This handle is the frame of a hand-held surgical punch. From the pivot axis, x runs forward along the shaft, y up and z right, in mm.

- Shaft tube: 4.0 outside, on the x axis, rear end at x = 14.5.
- Rod: 2.5 round, sliding on that axis ahead of x = 8.4. It enters from behind once the shaft is fixed; a 2.6 plug then closes the way in.
- Link: 0.8 thick, from (9.8, 0) down to (0, −3.8). It presses the rod sideways with up to 340 N.
- Moving handle: tongue 1.9 thick. Opened 21°, its top lies on a 12.5 radius about (1.8, −10.5) and must stop there. Shoulders at radius 7.1, rear face at −128°, close 6° further.
- Pivot pin: 2.6 countersunk head at z = −2.4, 1.95 journal to z = 1.5, 1.48 stem to z = 2.4.
- Thumb: 20 × 16, centred near (−49, −34), pushing 50 N.
- Steam at 134 °C; 2,000 a year.

A tapering shank with an oval ring suits drop forging, so the handle is forged in 420 stainless with 5° of draft, then milled at the joint and hardened.

The round nose is 5 mm across. Its 4.05 mm socket, 6 mm deep, seats the tube for welding. A 2.6 mm passage runs on through the back of the head, so the rod can go in after welding, and the same bore guides it against the link's side force.

A 25 mm disc cuts the 2.0 mm slot from below. Its roof has the 12.5 mm radius that stops the tongue at full opening. The notch under the head clears the shoulders by 0.1 mm and ends in the face that stops hard closing.

The pivot hole is stepped from 2.0 to 1.5 mm, so the pin's shoulder has a seat. The ring opening is 23.6 × 18.6 mm. The shank narrows to 2.4 × 3.9 mm: 50 N × 23.5 mm gives roughly 450 MPa, well within hardened 420.

The part in FreeCAD (millimetres):

```python
"""Fixed handle."""

import math
import FreeCAD as App
import Part
from FreeCAD import Vector

NOSE_D, NOSE_FROM, NOSE_END, NOSE_EDGE, NOSE_LEAD = 5, 13, 20.5, 0.2, 4
DRAFT = 5  # on the edges of the forged shanks
SHANK_ANGLE = 45.5
SHANK = App.Placement(
    Vector(0, 0, 0),
    App.Rotation(Vector(0, 0, 1), SHANK_ANGLE + 180)
    * App.Rotation(Vector(1, 0, 0), 180))  # x runs down the face that looks at the other handle
HEAD_ROWS = [
    (9, -3.2, 90, 5.7, 5, 2.3, 2.3),
    (5, -5, 90, 7.6, 4.9, 1.5, 2.2),
    (1, -6.9, 92, 9.7, 4.8, 0.6, 2),
    (-2.5, -7.5, 100, 10, 4.7, 0.4, 1.8),
    (-6, -7.8, 110, 7.3, 4.6, 0.4, 1.5),
    (-9.5, -9.9, 125, 4.9, 4.5, 0.4, 1.3)]
SHANK_ROWS = [
    (20, 0, 90, 3.6, 4.3, 0.4, 1.2),
    (27, 0, 90, 2.8, 4.1, 0.4, 1.2),
    (35, 0, 90, 2.4, 3.9, 0.4, 1.2),
    (43, 0, 90, 2.4, 3.8, 0.4, 1.2),
    (51, 0, 90, 2.2, 3.5, 0.7, 1),
    (58, 0.4, 90, 1.6, 2.4, 0.7, 0.7)]
RING_L = 28
THUMB_W = 23
THUMB_AT = 58.5
RING_W, RING_T, RING_INSET, CROTCH_R, WEB_L = 2.2, 3.6, 0.1, 5, 21
LOBE_R = 7
LOBE_END = -60
STOP_ANGLE = -134
NOTCH_REACH = 14
NOTCH_R = 0.8
SLOT_W, SLOT_R, SLOT_AT, SLOT_END = 2, 12.5, Vector(1.8, -10.5, 0), Vector(-0.5, -14, 0)  # sawn into the head from below
SOCKET_DEPTH = 6
CHEEK_Z = 2.4
PIVOT_D = 2
STEM_D = 1.5
SHOULDER_Z = 1.5
SINK_D = 2.6
TUBE_D = 4
BORE = 2.6
SLIP = 0.05
SOCKET_D = TUBE_D + SLIP


def polar(radius, angle):
    return Vector(radius * math.cos(math.radians(angle)), radius * math.sin(math.radians(angle)), 0)


def upright(x, y, angle):
    """Stands a flat section on edge at x, y, with its width along angle."""
    return App.Placement(
        Vector(x, y, 0),
        App.Rotation(Vector(0, 0, 1), angle) * App.Rotation(Vector(1, 0, 0), 90))


def shank_section(x, y, angle, width, thick, *radii):
    lean = thick / 2 * math.tan(math.radians(DRAFT))
    near, far = radii
    corners = [
        (Vector(0, 0, 0), 0),
        (Vector(lean, -thick / 2, 0), near),
        (Vector(width - lean, -thick / 2, 0), far),
        (Vector(width, 0, 0), 0),
        (Vector(width - lean, thick / 2, 0), far),
        (Vector(lean, thick / 2, 0), near)]
    edges = []
    last = corners[0][0]
    for i in range(1, len(corners)):
        corner, radius = corners[i]
        if radius == 0:
            edges.append(Part.makeLine(last, corner))
            last = corner
            continue
        back = (corners[i - 1][0] - corner).normalize()
        ahead = (corners[(i + 1) % len(corners)][0] - corner).normalize()
        half = back.getAngle(ahead) / 2
        start = corner + back * (radius / math.tan(half))
        end = corner + ahead * (radius / math.tan(half))
        middle = corner + (back + ahead).normalize() * (radius / math.sin(half) - radius)
        edges.append(Part.makeLine(last, start))
        edges.append(Part.Arc(start, middle, end).toShape())
        last = end
    edges.append(Part.makeLine(last, corners[0][0]))
    section = Part.Wire(edges)
    section.Placement = upright(x, y, angle)
    return section


def ring(at, width):
    """An oval ring of oval section, with the web that blends it into its shank."""
    a, b = RING_L / 2, width / 2
    # the crotch arc touches the oval where its centre lies CROTCH_R above the web
    sine = 0
    for _ in range(20):
        norm = math.hypot(b * math.sqrt(1 - sine ** 2), a * sine)
        sine = (RING_W + CROTCH_R - b) / (b + CROTCH_R * a / norm)
    crotch_x = -(a + CROTCH_R * b / norm) * math.sqrt(1 - sine ** 2)

    oval = Part.Ellipse(Vector(0, b, 0), a, b)
    touch_angle = math.pi - math.asin(sine)
    touch = oval.value(touch_angle)
    foot = Vector(crotch_x, RING_W, 0)
    centre = Vector(crotch_x, RING_W + CROTCH_R, 0)
    middle = centre + ((touch - centre) + (foot - centre)).normalize() * CROTCH_R
    outline = Part.Wire([
        Part.makeLine(Vector(-WEB_L, 0, 0), Vector(0, 0, 0)),
        Part.ArcOfEllipse(oval, -math.pi / 2, 0).toShape(),
        Part.ArcOfEllipse(oval, 0, touch_angle).toShape(),
        Part.Arc(touch, middle, foot).toShape(),
        Part.makeLine(foot, Vector(-WEB_L, RING_W, 0)),
        Part.makeLine(Vector(-WEB_L, RING_W, 0), Vector(-WEB_L, 0, 0))])
    eye = Part.Wire([Part.Ellipse(Vector(0, b, 0), a - RING_W, b - RING_W).toShape()])

    down, up = Vector(0, 0, -RING_W / 2), Vector(0, 0, RING_W)
    bow = Part.Face(outline).translated(down).extrude(up)
    bow = bow.cut(Part.Face(eye).translated(down).extrude(up))
    bow = bow.makeFillet(0.48 * RING_W, [e for e in bow.Edges if e.BoundBox.ZLength < RING_W / 2])
    stretch = App.Matrix()
    stretch.scale(1, 1, RING_T / RING_W)
    bow = bow.transformGeometry(stretch)
    bow.Placement = App.Placement(Vector(at, RING_INSET, 0), App.Rotation())
    return bow


def notch(radius):
    """The room of the shoulders under the head: an arc about the pivot, and the face that ends the overtravel."""
    middle = (STOP_ANGLE + LOBE_END) / 2
    corner = polar(radius, STOP_ANGLE)
    outline = Part.Wire([
        Part.makeLine(corner, polar(NOTCH_REACH, STOP_ANGLE)),
        Part.Arc(polar(NOTCH_REACH, STOP_ANGLE), polar(NOTCH_REACH, middle), polar(NOTCH_REACH, LOBE_END)).toShape(),
        Part.makeLine(polar(NOTCH_REACH, LOBE_END), polar(radius, LOBE_END)),
        Part.Arc(polar(radius, LOBE_END), polar(radius, middle), corner).toShape()])
    room = Part.Face(outline).translated(Vector(0, 0, -NOSE_D)).extrude(Vector(0, 0, 2 * NOSE_D))
    edge = min(room.Edges, key=lambda e: e.CenterOfMass.distanceToPoint(corner))
    return room.makeFillet(NOTCH_R, [edge])


def fixed_forging():
    seams = 0, 8, 85, 95, 172, 180, 188, 265, 275, 352, 360  # where the head's flats and corners run out
    nose = Part.Wire([
        Part.makeCircle(NOSE_D / 2, Vector(0, 0, 0), Vector(0, 0, 1), start, end)
        for start, end in zip(seams, seams[1:])])
    nose.Placement = upright(NOSE_FROM, 0, 90)
    head = [shank_section(*row) for row in HEAD_ROWS]
    shank = [shank_section(*row) for row in SHANK_ROWS]
    for section in shank:
        section.Placement = SHANK * section.Placement
    body = Part.makeLoft(
        [nose.translated(Vector(NOSE_LEAD, 0, 0)), nose] + head + shank,
        True, False, False, 8)
    lead = Part.makeBox(
        2 * NOSE_LEAD, 4 * NOSE_D, 4 * NOSE_D,
        Vector(NOSE_FROM, -2 * NOSE_D, -2 * NOSE_D))

    tip = Part.makeCylinder(NOSE_D / 2, NOSE_END - NOSE_FROM)
    tip = tip.makeChamfer(NOSE_EDGE, [e for e in tip.Edges if e.BoundBox.ZMin > NOSE_EDGE])
    tip.Placement = upright(NOSE_FROM, 0, 90)

    thumb = ring(THUMB_AT, THUMB_W)
    thumb.Placement = SHANK * thumb.Placement
    return body.cut(lead).fuse(tip).fuse(thumb)


along = (SLOT_AT - SLOT_END).normalize() * SLOT_R
across = Vector(-along.y, along.x, 0)
slot = Part.Face(Part.Wire([
    Part.Arc(SLOT_AT - across, SLOT_AT + along, SLOT_AT + across).toShape(),
    Part.makeLine(SLOT_AT + across, SLOT_END + across),
    Part.Arc(SLOT_END + across, SLOT_END - along, SLOT_END - across).toShape(),
    Part.makeLine(SLOT_END - across, SLOT_AT - across)]))
slot = slot.translated(Vector(0, 0, -SLOT_W / 2)).extrude(Vector(0, 0, SLOT_W))

# stepped pivot hole, countersunk at the left cheek
profile = [
    (0, -NOSE_D),
    (SINK_D / 2, -NOSE_D),
    (SINK_D / 2, -CHEEK_Z),
    (PIVOT_D / 2, -CHEEK_Z + (SINK_D - PIVOT_D) / 2),
    (PIVOT_D / 2, SHOULDER_Z),
    (STEM_D / 2, SHOULDER_Z),
    (STEM_D / 2, NOSE_D),
    (0, NOSE_D),
    (0, -NOSE_D)]
pivot = Part.Face(Part.makePolygon([Vector(-r, 0, z) for r, z in profile]))
pivot = pivot.revolve(Vector(0, 0, 0), Vector(0, 0, 1), 360)

socket = Part.makeCylinder(SOCKET_D / 2, SOCKET_DEPTH, Vector(NOSE_END, 0, 0), Vector(-1, 0, 0))
bore = Part.makeCylinder(BORE / 2, 2 * NOSE_END, Vector(NOSE_END, 0, 0), Vector(-1, 0, 0))

handle = fixed_forging()
for tool in (notch(LOBE_R), slot, socket, bore, pivot):
    handle = handle.cut(tool)

result = handle
Part.show(result)
```
